One hand lifts a 14 kg electric unicycle by a folding handle; this is the handle's load-bearing inside. Take the hinge axis as datum, x forward, y up, with the handle folded.

- Hinge: 6 mm pin in a U-shaped steel bracket, 14.4 mm wide inside. The bracket's floor is 29 mm from the pin, and the whole bracket leans 22.5° (front end up). M4 screws come in through both sides, 8.5 mm above the floor and, along it, 30 mm ahead of the pin and 22 mm behind; they leave 10.4 mm between their ends.
- Travel: 30° upward from folded. Both ends of travel must stop against the bracket's floor.
- Two disc springs, 12.5 mm across and 0.6 mm high when fitted, sit between this part and the bracket's sides, so that the handle stays where it is put.
- A soft grip is moulded over it: 27 mm deep and 33 wide, its top on a 262 mm radius about x 90, y -221, from 20° behind the top of that arc to 36° ahead. It must not turn or slide.

Load: 140 N at 127 mm from the pin. Outdoors; 50,000 a year.

The pull makes 140 N x 127 mm = 18 N m at the hinge, and the stops have to take it within a narrow bracket. A380 die casting gives bar, eye and stops in one shot; only the 6 mm bore is drilled.

The bar follows the grip's arc at 248 mm radius, 18 mm deep and 12 thick. Four pockets on each side leave a 3 mm web. They save metal, even out the wall and key the grip. At the pockets the full 18 N m would give about 35 MPa.

A 7 mm tang runs down into the bracket and swings between the screws' ends, 1.7 mm clear on each side. Its toe stands on the floor when folded. Its heel, cut 30° round, lands flat there when lifted, about 12.5 mm behind the pin, so it bears with some 1.4 kN.

The eye is 13.8 mm long. A 12.7 mm recess in each face, 0.3 mm deep, centres a disc spring and leaves exactly its fitted height of 0.6 mm.

The model, in FreeCAD:

```python
"""Handle core."""

import math

import FreeCAD as App
import Part
from FreeCAD import Vector

PIVOT, PIVOT_LEAN, PIVOT_D, HANDLE_LIFT = (-82, 177), 22.5, 6, 30
HANDLE_CENTRE = (8, -44)
HANDLE_FROM = -20.2
HANDLE_TO = 36.3
CORE_R, CORE_HALF, TANG_HALF, EYE_HALF = 248, 6, 3.5, 6.9
EYE_D, SPRING_SEAT = 15.5, (12.7, 6.6)  # a recess in each face of the eye centres a disc spring
BRACKET_FLOOR = -29


def clock(radius, angle, centre=(0, 0)):
    """The point at an angle clockwise from the top."""
    return centre[0] + radius * math.sin(math.radians(angle)), centre[1] + radius * math.cos(math.radians(angle))


def spun(point, angle, about=(0, 0)):
    """A point turned anticlockwise about the origin, then moved to about."""
    c, s = math.cos(math.radians(angle)), math.sin(math.radians(angle))
    return about[0] + point[0] * c - point[1] * s, about[1] + point[0] * s + point[1] * c


def outline(corners, z, inset=0):
    """A wire at height z through clockwise corners (x, y, radius), drawn in by inset."""
    runs, edges = [], []
    for before, corner, after in zip(corners[-1:] + corners[:-1], corners, corners[1:] + corners[:1]):
        p = Vector(corner[0], corner[1], z)
        a = (Vector(before[0], before[1], z) - p).normalize()
        b = (Vector(after[0], after[1], z) - p).normalize()
        half = a.getAngle(b) / 2
        inward = (a + b).normalize()
        side = 1 if a.cross(b).z > 0 else -1  # -1 at a hollow corner
        p = p + inward * (side * inset / math.sin(half))
        radius = corner[2] - side * inset
        back = radius / math.tan(half)
        middle = p + inward * (radius / math.sin(half) - radius)
        runs.append((p + a * back, middle, p + b * back))
    for run, following in zip(runs, runs[1:] + runs[:1]):
        edges.append(Part.Arc(*run).toShape())
        edges.append(Part.LineSegment(run[2], following[0]).toShape())
    return Part.Wire(edges)


def stacked(*wires):
    """A solid through outlines at heights."""
    return Part.makeLoft(list(wires), True, True)


def handle_slot(start, end, half, z):
    """A round-ended strip along the core's middle line; about the pivot."""
    centre = (HANDLE_CENTRE[0] - PIVOT[0], HANDLE_CENTRE[1] - PIVOT[1])
    middle = (start + end) / 2
    outer = [Vector(*clock(CORE_R + half, a, centre), z) for a in (start, middle, end)]
    inner = [Vector(*clock(CORE_R - half, a, centre), z) for a in (end, middle, start)]
    end_tip = Vector(*clock(half, end + 90, clock(CORE_R, end, centre)), z)
    start_tip = Vector(*clock(half, start - 90, clock(CORE_R, start, centre)), z)
    return Part.Wire([
        Part.Arc(*outer).toShape(),
        Part.Arc(outer[2], end_tip, inner[0]).toShape(),
        Part.Arc(*inner).toShape(),
        Part.Arc(inner[2], start_tip, outer[0]).toShape(),
    ])


def tang_outline(z, inset=0):
    """The core's end: a toe that stands on the bracket's floor when folded, and a heel that does so when lifted."""
    heel = [(*spun((x, BRACKET_FLOOR), -HANDLE_LIFT), 1.5) for x in (-8, -17)]
    corners = [(-4.5, 7, 6), (8, 10.5, 8), (24, 13, 2), (24, BRACKET_FLOOR, 1.5), (14, BRACKET_FLOOR, 1.5), (0, -19, 12), *heel]
    return outline([(*spun(c[:2], PIVOT_LEAN), c[2]) for c in corners], z, inset)


def handle_casting():
    first, last = HANDLE_FROM + 4, HANDLE_TO - 3.5
    step = (last - first) / 4
    core = stacked(*[handle_slot(first, last, half, z) for half, z in ((8.7, -CORE_HALF), (9, 0), (8.7, CORE_HALF))])
    draft = TANG_HALF * math.tan(math.radians(2))
    tang = stacked(tang_outline(-TANG_HALF, draft), tang_outline(0), tang_outline(TANG_HALF, draft))
    eye = [Part.makeCone((EYE_D + 0.6) / 2, EYE_D / 2, EYE_HALF, Vector(0, 0, 0), Vector(0, 0, way)) for way in (1, -1)]
    seats = [
        Part.makeCone(SPRING_SEAT[0] / 2, (SPRING_SEAT[0] + 0.2) / 2, EYE_HALF + 0.3 - SPRING_SEAT[1],
                      Vector(0, 0, way * SPRING_SEAT[1]), Vector(0, 0, way))
        for way in (1, -1)
    ]
    # land for the gate, under the grip
    x, y = HANDLE_CENTRE[0] - PIVOT[0], HANDLE_CENTRE[1] - PIVOT[1] + CORE_R + 8.6
    land = Part.makeBox(10, 1.6, 2.8, Vector(x - 5, y - 0.8, -1.4))
    pockets = []
    for k in range(4):  # pockets, which key the grip
        start, end = first + k * step + (1.6 if k else 0), first + (k + 1) * step - (1.6 if k < 3 else 0)
        for way in (1, -1):
            pockets.append(stacked(handle_slot(start, end, 5.5, way * 1.5), handle_slot(start, end, 5.9, way * 7)))
    return core.multiFuse([tang, *eye, land]).removeSplitter().cut(seats + pockets)


core = handle_casting()
hole = Part.makeCylinder(PIVOT_D / 2, 2 * EYE_HALF + 2, Vector(0, 0, -EYE_HALF - 1))

result = core.cut(hole).removeSplitter()
Part.show(result)
```
